On top of each deck of our microrobot's frame, something has to tie the two side walls together and keep them parallel. That is this part, 160 a year.

Take the deck's outer face as zero height and the frame's centreline as zero width. The walls are 0.16 mm thick with outer faces 2.8 mm apart, and their edges stand 0.47 mm above the deck. Each has an open notch 0.24 mm wide at this station, with straight flanks down to the deck's outer face and a round bottom below it. The deck is 0.16 mm thick. Here it is a bar 0.6 mm wide between two openings, with a slot 0.24 mm wide and 1.0 mm long between its round ends, centred and running across the frame.

The worst load is a pinch from tweezers, 0.5 N across the walls. Nothing may stand proud of the walls, since legs and fingers pass there.

A flat strip on edge does the job: 2.8 mm long, so it ends flush with both walls, and 0.47 mm high, so it is level with their edges. It drops into the two notches from above and is glued there.

A tab 1.0 mm long and 0.16 mm deep goes through the deck's slot and ends flush with the far face. It holds the rib sideways only to within 0.09 mm, as the slot's round ends leave that much room each way, so a jig must hold the rib's ends flush with the walls until the glue sets. Its end corners have 0.06 mm chamfers to find the slot under a microscope.

It is laser-cut from the same 0.16 mm phenolic laminate as the frame. Under the pinch it acts as a strut: π² × 8000 × 1.6e-4 / 2.8² gives a buckling load of 1.6 N, three times the load.

The part in CadQuery (millimetres):

```python
"""Cross rib."""

import cadquery as cq

PLATE = 0.16
LEAD_IN = 0.06  # chamfer on the end of a tab
TAB = 1.0
FRAME_H = 9.0
FRAME_W = 2.8
LADDER_Z = 3.87  # inner face
LADDER_TOP = LADDER_Z + PLATE

tab = (
    cq.Workplane("XY")
    .box(TAB, PLATE, PLATE, centered=(True, False, False))
    .translate((0, -PLATE, 0))
)

result = (
    cq.Workplane("XY")
    .box(FRAME_W, FRAME_H / 2 - LADDER_TOP, PLATE, centered=(True, False, False))
    .union(tab)
    .faces("<Y")
    .edges("|Z")
    .chamfer(LEAD_IN)
)
```
